Under a wall printer's deck, two toothed belts link the motor and two axles. Hands can reach them from below, and a cover must prevent that.

Datum: the deck's underside, midway between the axles; depth counts forward from the motor's face.

- Axles: 20 mm, 162.5 mm to each side, 51 mm below the deck. They cross the covered space and are in place first.
- Pulleys up to 68 mm across, at depths of 8 to 80 mm.
- The motor's bracket is 88 mm wide, its middle 38.5 mm to the left, at depths of 0 to 4 mm. It reaches 81 mm below the deck.
- Five cables, up to 8 mm thick, cross within 21 mm of the deck, between 10 and 134 mm to the right.
- Four M4 threads in the deck: 214 mm to each side, at depths of 23.5 and 93.5 mm.
- Roller hubs begin at a depth of 125 mm.
- The floor can be 116 mm below the deck; stay 20 mm off it.
- 200 a year.

The belts must be closed off from below with the axles already in place, so the guard is a trough that lifts straight up over them. It is laser cut from 2 mm 5052, folded and anodised: light, and free of tooling.

The trough is 408 mm long, 113 deep and 91 high. That leaves about 4 mm under the largest pulley and 25 mm to the floor. Its end walls turn outward into 16 mm feet for the four M4 screws, which are driven from below.

Each long wall has a 25 mm slot for each axle, open at the top. The price is an opening above each axle, up under the deck. Both walls are cut down to 21 mm below the deck where the cables cross. The rear wall has a further notch, 97 mm wide, around the motor's bracket.

Alone, the guard does not keep fingers out: they pass the openings above the axles, 25 mm wide and 41 high, with a pulley 4 mm behind the rear wall, and the 21 mm high cable openings, with a belt 45 mm behind the front one. It cannot close them itself, as it comes up from below past the axles, belts and cables. So five pieces of 2 mm sheet are asked of the deck's designer, screwed under the deck before the axles go in:

- Four plates, one outside each axle slot, 1 mm clear of the wall and with its foot turned away from the guard. Each is 35 mm wide and hangs to 51 mm below the deck, the axle's mid-height. A half-round notch in its lower edge, 25 mm wide, goes over the axle as the guard's slot goes under it, which leaves a gap of 2.5 mm all round.
- A channel for the cables, 124 mm wide and 21 deep inside, and 105 long. It ends 2 mm short of each long wall and clears the belt below it by 3 mm. It is fitted after the motor that drives the scan up the mast, which needs this room on its way in. The cables are drawn through it.

The belts must not run until all five are in place.

The long walls stop 1 mm below the deck, so that only the feet seat.

The model, in CadQuery:

```python
"""Belt guard. A trough round the travel belts, z = 0 its underside, 91 below the deck's. y = 0 is its middle, 58.5 forward of the motor's face, and y points to the rear. Its walls are open for the axles, the cables and the motor bracket. Four plates and a channel under the deck, asked of its designer, are to close the openings at the axles and cables."""

import cadquery as cq

CLEAR = {3: 3.4, 4: 4.5, 5: 5.5, 6: 6.6, 8: 9, 10: 10.5}


def grid(across, along):
    return [(u, v) for u in across for v in along]


def both(size, middle=0):
    return (middle - size, middle + size)


RAIL_TOP = 190
DECK = 280
BASE_T = 4
WHEELBASE, ROLLER_D, AXLE_D = 325, 70, 20
AXLE_Z, AXLE_XS = RAIL_TOP + ROLLER_D / 2, both(WHEELBASE / 2)
DRIVE_CENTRES = 124
TRAVEL_MOTOR = (AXLE_XS[0] + DRIVE_CENTRES, 240, AXLE_Z)
BELT_GUARD, BELT_GUARD_SCREWS = (408, 113, 91), grid(both(214), both(35))
CABLE_WAY, CABLE_WAY_Z = (10, 134), 255  # notches in its walls
TRAY_T = 2


def block(xs, ys, zs):
    size = [b - a for a, b in (xs, ys, zs)]
    return cq.Workplane("XY").box(*size, centered=False).translate((xs[0], ys[0], zs[0]))


t, (w, d, h) = TRAY_T, BELT_GUARD
low = DECK - BASE_T - h
x, y = w / 2, d / 2  # outer faces of the walls
tip = x + t + 16
wall_top = h - t - 1 + t

# base, end walls and their screw flanges
ends = (
    cq.Workplane("XZ")
    .moveTo(0, 0)
    .lineTo(x - 2 * t, 0)
    .tangentArcPoint((x, 2 * t), relative=False)
    .lineTo(x, h - 2 * t)
    .tangentArcPoint((x + t, h - t), relative=False)
    .lineTo(tip, h - t)
    .lineTo(tip, h)
    .lineTo(x + t, h)
    .tangentArcPoint((x - t, h - 2 * t), relative=False)
    .lineTo(x - t, 2 * t)
    .tangentArcPoint((x - 2 * t, t), relative=False)
    .lineTo(0, t)
    .mirrorY()
    .extrude(y - 2 * t, both=True)
    .edges("|Z and (<X or >X)")
    .fillet(3)
)

# front and rear walls, wider above their bends
wall_top = h - 1
long_walls = (
    cq.Workplane("YZ")
    .moveTo(0, 0)
    .lineTo(y - 2 * t, 0)
    .tangentArcPoint((y, 2 * t), relative=False)
    .lineTo(y, wall_top)
    .lineTo(y - t, wall_top)
    .lineTo(y - t, 2 * t)
    .tangentArcPoint((y - 2 * t, t), relative=False)
    .lineTo(0, t)
    .mirrorY()
    .extrude(x - 2 * t, both=True)
)
wide = both(x - t - 0.3)
guard = (
    ends.union(long_walls)
    .union(block(wide, (-y, t - y), (2 * t, wall_top)))
    .union(block(wide, (y - t, y), (2 * t, wall_top)))
)

# openings for the axles, the cables and the motor bracket
axle_slots = (
    cq.Workplane("XZ")
    .pushPoints([(axle_x, AXLE_Z - low + 30) for axle_x in AXLE_XS])
    .slot2D(60 + AXLE_D + 5, AXLE_D + 5, 90)
    .extrude(d, both=True)
)
screw_holes = (
    cq.Workplane("XY", origin=(0, 0, h))
    .pushPoints(BELT_GUARD_SCREWS)
    .circle(CLEAR[4] / 2)
    .extrude(-t)
)
guard = (
    guard.cut(axle_slots)
    .cut(block(CABLE_WAY, both(d), (CABLE_WAY_Z - low, h)))
    .cut(block((TRAVEL_MOTOR[0] - 48.5, CABLE_WAY[0]), (d / 2 - t, d), (AXLE_Z - 31 - low, h)))
    .cut(screw_holes)
)

result = guard
```
